Four of these lie in an X under a spraying drone, 166 mm above the ground, each from a landing leg to the middle. There they carry pumps and a radar, at most 1.5 kg in all, and they keep the legs from spreading. Counting from the centre of the X, two moulded half-shells of 51 mm radius clamp all four inner ends, and a peg of about 4 mm rises from the lower shell at 34 mm. At the leg, 282 mm out, two more shells clamp the outer end, crossed by a 3.5 mm screw at 248 mm. Landings reach 3 g, at 26.9 kg. The yearly need is 40,000, in wet and dirty use.

The load is small. At 3 g a quarter of the 1.5 kg is 11 N, about 0.2 m from the leg's clamp, so 2.2 N·m. A tube of 16 mm with 1 mm walls sees 13 MPa from that. A landing puts 198 N on each leg, and the part of it that spreads the legs is smaller still, against 47 mm² of metal.

So it stays a straight piece of 6063-T6 tube, sawn to 249 mm, drilled in a jig and anodised. No bending, welding or end fitting is needed, since the shells on both sides grip plain round tube.

Friction might let the tube creep under the pull of the legs. A 4.4 mm hole in its underside drops over the peg, and a 3.6 mm cross hole takes the leg's screw. The inner end stops 16 mm from the centre, so the four tubes don't meet.

CAD program (build123d, mm):

```python
"""Brace."""

import math
from functools import cache
from build123d import *

FRAME_Z = 360  # middle of the beams, above the floor
BEAM_H = 64
BEAM_BOTTOM = FRAME_Z - BEAM_H / 2
BRACE_D = 16
BRACE_WALL = 1
LEG_TOP, SKID_CORNER = Vector(142, 182, BEAM_BOTTOM), Vector(205, 258, 18)
BRACE_Z = 166
BRACE_START = 16
TEE_SEAT = 17
TEE_PIN = 34
BRACE_PEG = 34
FRONT, SIDE, FLIP = Plane.XZ.location, Plane.YZ.location, Rot(X=180)
LEG_WAY = (SKID_CORNER - LEG_TOP).normalized()
TEE_AT = LEG_TOP + LEG_WAY * ((BRACE_Z - LEG_TOP.Z) / LEG_WAY.Z)
TEE_R = math.hypot(TEE_AT.X, TEE_AT.Y)
CUT = Mode.SUBTRACT
ASIDE = Mode.PRIVATE


def spot(place, x=0, y=0, z=0):
    """A point of a placed piece."""
    return (place * Pos(x, y, z)).position


def way(place, x=0, y=0, z=0):
    """A direction of a placed piece."""
    return (spot(place, x, y, z) - spot(place)).normalized()


def outline(corners, inset=0):
    """A polygon of corners (x, y) or (x, y, radius), drawn in by inset."""
    points = [c[:2] for c in corners]
    clockwise = sum(a[0] * b[1] - a[1] * b[0] for a, b in zip(points, points[1:] + points[:1])) < 0
    with BuildSketch(mode=ASIDE) as sketch:
        Polygon(*(points[::-1] if clockwise else points), align=None)
        for x, y, r in (c for c in corners if len(c) > 2):
            fillet(sketch.vertices().sort_by_distance((x, y, 0))[0], r)
        if inset:
            offset(amount=-inset, kind=Kind.INTERSECTION)
    return sketch.sketch


def turned(profile, on=Location(), mode=Mode.ADD):
    """Revolves a profile of (radius, z) corners about z."""
    add(on * revolve(FRONT * outline(profile), Axis.Z, mode=ASIDE), mode=mode)


def ring(bore, d, z0, z1, on=Location(), mode=Mode.ADD):
    turned([(bore / 2, z0), (d / 2, z0), (d / 2, z1), (bore / 2, z1)], on, mode)


def hole(place, d, depth, **words):
    """A drilled hole that enters at a place and runs down its z; tap, tap_depth and ream finish it."""
    return {"at": tuple(spot(place)), "along": tuple(way(place, z=-1)), "d": d, "depth": depth, **words}


def drill(holes):
    tools = []
    for h in holes:
        r, depth = h.get("ream", h["d"]) / 2, h["depth"]
        wide = h.get("tap", 2 * r) / 2
        step = [(wide, h["tap_depth"]), (r, h["tap_depth"])] if "tap" in h else []
        corners = [(0, -1), (wide, -1), *step, (r, depth), (0, depth + 0.3 * h["d"])]
        tools.append(Plane(h["at"], z_dir=h["along"]).location * revolve(FRONT * outline(corners), Axis.Z, mode=ASIDE))
    add(tools, mode=CUT)


BRACE_HOLES = [hole(Pos(TEE_R - TEE_PIN, 0) * FRONT * Pos(0, 0, BRACE_D / 2), 3.6, BRACE_D + 2), hole(Pos(BRACE_PEG, 0, -BRACE_D / 2) * FLIP, 4.4, 3)]


@cache
def make_brace():
    with BuildPart() as brace:
        ring(BRACE_D - 2 * BRACE_WALL, BRACE_D, BRACE_START, TEE_R - TEE_SEAT, SIDE)
        drill(BRACE_HOLES)
    return brace.part


result = make_brace()
```
